Two upright posts, one at each front corner of a laboratory balance's glass draught shield, hold the front pane, guide the closing edge of a sliding side door and space the top frame 229 mm above the case. An M3 tie rod runs down each post and clamps frame to case; take its axis as datum. The front pane is 3 mm thick, its mid-plane 0.7 mm ahead of the axis and its edge 3.8 mm inboard. The door, also 3 mm, is centred on the axis sideways, and must stop with its front edge 4 mm behind it. The frame's pocket for the post's end reaches 6.2 mm inboard, 4.7 mm outboard, 3.7 mm forward and 6.7 mm rearward. Left and right corners are mirrored. Posts are wiped with ethanol; 6,000 are needed a year.

Everything this post does is the same along its whole height, so it is a sawn length of 6063-T6 extrusion, anodised against wiping. The section is 10.5 × 10 mm. A closed 3.6 mm hole takes the M3 rod, so the post itself carries the clamping force in compression, centred close to its middle.

The pane's groove is 3.4 mm wide and 2.5 mm deep, which laps the glass by 2.2 mm and keeps draughts out without a seal. The door's groove is 3.8 mm wide, since that glass moves, and 2.5 mm deep; its bottom lies 4 mm behind the rod and is the closing stop. The thinnest wall, in front of the pane, is 1.1 mm. The two outer corners are rounded to 1 mm.

With square ends and no cross holes, the post turned end for end becomes its own mirror image. One die and one saw length serve both corners.

CAD program (build123d, mm):

```python
"""Front post, drawn for the right corner.

The tie rod's axis stands at x = 92.5, y = -77; x runs outboard, y rearward, and z up from the post's foot.
"""

from build123d import *

DECK = 82
GLASS = 3
DOOR_X = 91
DOOR_FRONT = -73
POST = (86.5, 97, -80.5, -70.5)  # front post, x and y
PANE_W, PANE_Y, ROD, POST_TOP = 88.7, -79.2, (92.5, -77), 311


def rect(x0, x1, y0, y1):
    return [(x0, y0), (x1, y0), (x1, y1), (x0, y1)]


def front_post_section():
    x0, x1, y0, y1 = POST
    with BuildSketch() as section:
        Polygon(*rect(*POST), align=None)
        fillet(section.vertices().group_by(Axis.X)[-1], 1)
        Polygon(*rect(x0, PANE_W + 0.3, PANE_Y - 0.2, PANE_Y + GLASS + 0.2), align=None, mode=Mode.SUBTRACT)
        Polygon(*rect(DOOR_X - 0.4, DOOR_X + GLASS + 0.4, DOOR_FRONT, y1), align=None, mode=Mode.SUBTRACT)
        with Locations((ROD[0], y0)):
            Rectangle(3.4, 0.8, mode=Mode.SUBTRACT)
        with Locations(ROD):  # for the tie rod
            Circle(1.8, mode=Mode.SUBTRACT)
    return section.face()


with BuildPart() as post:
    extrude(front_post_section(), amount=POST_TOP - DECK, dir=(0, 0, 1))

result = post.part
```
